A spring balancer on a robot arm hangs between two fixed ears and rocks through up to 40° as the arm moves. Design the pin that carries it at each side.

Measure from the outer face of the ear. The ear is 35 mm thick with a 40 mm bore. Round the bore its outer face is milled flat, 80 mm across, with three M6 threads 12 mm deep on a 60 mm circle. The bore of a bronze bush in the balancer runs from 35.2 to 63 mm, and is 40.05 mm across once fitted. The balancer pulls up to 34 kN, shared by the two pins. The pin must not turn in its ear, and must come out from outside for service, once a jack screw in the balancer has taken the springs' pull off the pins. The bush needs grease from outside too, in a dusty hall. We use 3,000 pins a year.

Each pin takes 17 kN at the middle of its bush, 14 mm clear of the ear. That is 238 N m, or about 38 MPa in a 40 mm section, so strength is easy and wear matters more. I turn the pin from 42CrMo4, then induction harden and grind the journal to 39.97 mm, which leaves 0.08 mm of play in the bush. The grease groove and the lead-ins leave 21.4 mm of the bush to bear, so the pressure there is about 17,000 / (40 x 21.4) = 20 MPa, within the 25 MPa or so that greased solid bronze takes in motion.

A 76 x 6 mm flange with three M6 screw holes stops the pin from turning and lets it be drawn outward. The shank is 63 mm long and ends flush with the bush.

Grease enters through the flange along a 6.75 mm bore, closed by an M8 plug. A 4 mm cross hole leads it to a groove 51 mm down, near the middle of the bush. The pin is blackened against rust.

The model, in FreeCAD:

```python
"""Pivot pin."""

import math
import FreeCAD as App
import Part
from FreeCAD import Vector


def sin(angle):
    return math.sin(math.radians(angle))


def cos(angle):
    return math.cos(math.radians(angle))


def polar(radius, angle, centre=(0, 0)):
    return centre[0] + radius * cos(angle), centre[1] + radius * sin(angle)


def ring(circle, count, start=0, centre=(0, 0)):
    return [polar(circle / 2, start + 360 * k / count, centre) for k in range(count)]


LEAD_IN = 0.8
PLAY = 0.06
CLEAR = {3: 3.4, 4: 4.5, 5: 5.5, 6: 6.6, 8: 9, 10: 11, 12: 13.5, 16: 17.5, 24: 26}
BRACKET_T = 35
PIN, PIN_FLANGE, PIN_FLANGE_T, PIN_SCREWS = 40, 76, 6, ring(60, 3)
PIVOT_BUSH_L = 24


def spun(profile):
    """A profile revolved about the z axis."""
    points = [Vector(x, 0, z) for x, z in profile]
    face = Part.Face(Part.makePolygon(points + points[:1]))
    return face.revolve(Vector(0, 0, 0), Vector(0, 0, 1), 360)


def drilled(x, y, d, depth):
    """The cutter for a hole that goes down from the top of the flange."""
    return Part.makeCylinder(d / 2, depth + 1, Vector(x, y, PIN_FLANGE_T - depth))


def flanged(bore, across, length, flange, flange_t):
    """The profile of a pin or bush that hangs from a flange on z = 0, with a lead-in at its tip."""
    r, inside = across / 2, [(bore / 2 + LEAD_IN, flange_t), (bore / 2, flange_t - LEAD_IN)] if bore else [(0, flange_t)]
    return [(bore / 2, -length), (r - LEAD_IN, -length), (r, 2 * LEAD_IN - length), (r, 0), (flange / 2, 0), (flange / 2, flange_t - 0.5), (flange / 2 - 0.5, flange_t), *inside]


def grease_grooved(profile, z, width=4, depth=1):
    """A flanged or chamfered profile with a groove round its seat."""
    r = profile[2][0]
    return [*profile[:3], (r, z - width / 2), (r - depth, z - width / 2), (r - depth, z + width / 2), (r, z + width / 2), *profile[3:]]


PIVOT_PIN_L = BRACKET_T + 4 + PIVOT_BUSH_L
PIN_GROOVE = PIVOT_BUSH_L / 2 - PIVOT_PIN_L
PIVOT_PIN_PROFILE = grease_grooved(flanged(0, PIN - PLAY / 2, PIVOT_PIN_L, PIN_FLANGE, PIN_FLANGE_T), PIN_GROOVE)


def make_pivot_pin():
    pin = spun(PIVOT_PIN_PROFILE)

    # screws
    for x, y in PIN_SCREWS:
        pin = pin.cut(drilled(x, y, CLEAR[6], PIN_FLANGE_T + 1))

    # grease way
    pin = pin.cut(drilled(0, 0, 6.75, PIN_FLANGE_T - PIN_GROOVE + 3))

    # grease plug
    pin = pin.cut(drilled(0, 0, 8, 10))

    # cross hole, along x and as wide as the groove
    cross_hole = Part.makeCylinder(4 / 2, PIN + 2)
    cross_hole.Placement = App.Placement(Vector(-PIN / 2 - 1, 0, PIN_GROOVE), App.Rotation(Vector(1, 1, 1), 120))
    return pin.cut(cross_hole)


result = make_pivot_pin()
Part.show(result)
```
